To report that a row of switch contacts has closed, a cam on the end of its plastic rotor must press the plunger of a small signal switch; there are two rows in a product, so 1,000 cams a year. Measured from the rotor's end face and axis, the rotor offers two curved pockets at radius 16, above and below the axis when closed, each spanning 30°, 9.2 mm wide and 10.5 deep with 0.5° of draft, and the plunger, 4 across, stands 16.5 above the axis with its tip 2.6 from the face and 4 of travel. The rotor is moulded in BMC, a brittle glass-filled polyester, and is only 44 across over its last 3.15 mm. It opens by turning its top 60° forward, and two fixed screw bosses, 7 across and 10 before and behind the axis, end 5.1 from the face.

The load is only a switch spring, so one moulding in glass-filled nylon does the job without screws. Two hollow curved pegs, 8 mm long, press into the rotor's pockets with 0.2 of interference. They are hollow so as to give a little, but the disc holds their roots stiff just where the rotor has only 1.4 of brittle wall outside each pocket, and that wall can crack; their square tips, 9.26 across, also have no lead into the 9.2 mouth. Before the cam is made, the pegs must shrink to 9.0 across at the disc and grip only by crush ribs on their rounded ends, 0.2 high and tapering to nothing at the tip, which press along the curve into thick material.

A disc 43 across and 2 thick lies on the rotor and stays 0.6 clear of the plunger. On it stands a lobe 3.6 high, which presses the plunger 3.0 of its 4 mm. The lobe lies between radii 14.5 and 18.5, so it passes outside the screw bosses.

Its ramp rises at 23° and reaches full height only 9° before the closed position, so that the signal comes late in the stroke. Past that position the lobe runs on for 4 mm, which covers some overtravel. The two pegs are alike, so the cam can be fitted half a turn out; a test of the signal has to catch that.

The part in build123d (millimetres):

```python
"""Auxiliary cam."""

from functools import cache
from build123d import *

DRAFT = 0.5
JOURNAL_D = 44
PEG_D = 9
PEG_R = 16
PEG_L = 10
PEG_SPAN = 30
AUX_R = 16.5
AUX_CAM_T = 2
AUX_LOBE = 3.6
X, Y, Z = Vector(1, 0, 0), Vector(0, 1, 0), Vector(0, 0, 1)


def outline(points):
    """A closed sketch through (a, b) or (a, b, corner radius)."""
    with BuildSketch() as sketch:
        with BuildLine():
            Polyline([p[:2] for p in points], close=True)
        make_face()
        for p in points:
            if len(p) > 2 and p[2]:
                fillet(sketch.vertices().sort_by_distance((*p[:2], 0))[0], p[2])
    return sketch.sketch


def rect(a0, a1, b0, b1, r=0):
    return rects(abs(a1 - a0), abs(b1 - b0), [((a0 + a1) / 2, (b0 + b1) / 2)], r)


def rects(w, h, places=((0, 0),), r=0):
    with BuildSketch() as sketch:
        with Locations(*places):
            RectangleRounded(w, h, r) if r else Rectangle(w, h)
    return sketch.sketch


def circles(d, places=((0, 0),)):
    with BuildSketch() as sketch:
        with Locations(*places):
            Circle(d / 2)
    return sketch.sketch


def arc_slot(r, start, end, w, about=(0, 0)):
    with BuildSketch() as sketch:
        with BuildLine(mode=Mode.PRIVATE):
            arc = CenterArc(about, r, start, end - start)
        SlotArc(arc.edge(), w)
    return sketch.sketch


def pad(sketch, axis, start, end, draft=0, mode=Mode.ADD):
    """Extrudes a sketch along X (drawn in y, z), Y (x, z) or Z (x, y); with draft it narrows toward the end."""
    plane = Plane.YZ.offset(start) if axis is X else Plane.XZ.offset(-start) if axis is Y else Plane.XY.offset(start)
    way = axis * (end - start)
    solids = [Solid.extrude(plane * face, way) for face in sketch.faces()]
    if draft:
        solids = [solid.draft(solid.faces() - solid.faces().filter_by(plane), Plane(plane.origin, z_dir=way), draft) for solid in solids]
    add(solids, mode=mode)


def pocket(sketch, axis, start, end, draft=0):
    pad(sketch, axis, start, end, draft, Mode.SUBTRACT)


def pegs(width, start=90, play=0):
    """Two curved pegs, or their hollows; play lengthens them by so many degrees."""
    return Sketch() + [arc_slot(PEG_R, turn - PEG_SPAN / 2, turn + PEG_SPAN / 2 + play, width) for turn in (start, start + 180)]


@cache
def make_auxiliary_cam():
    """Drawn in the closed position: x = 0 is the rotor's end face, x points away from the rotor, y backward and z up. The lobe then presses the signal switch's plunger."""
    top = AUX_CAM_T + AUX_LOBE
    with BuildPart() as part:
        pad(circles(JOURNAL_D - 1), X, 0, AUX_CAM_T, 1)
        pad((circles(2 * AUX_R + 4) - circles(2 * AUX_R - 4)) & rect(-4, 12, 0, 2 * AUX_R), X, AUX_CAM_T, top, 1)
        pocket(outline([(top, 2.5), (AUX_CAM_T, 11), (AUX_CAM_T, 13), (top, 13)]), Z, 0, 2 * AUX_R)
        pad(pegs(PEG_D + 0.4), X, 0, 2 - PEG_L, DRAFT)
        pocket(pegs(PEG_D - 3), X, 2 - PEG_L, 0.5, DRAFT)
    return part.part


result = make_auxiliary_cam()
```
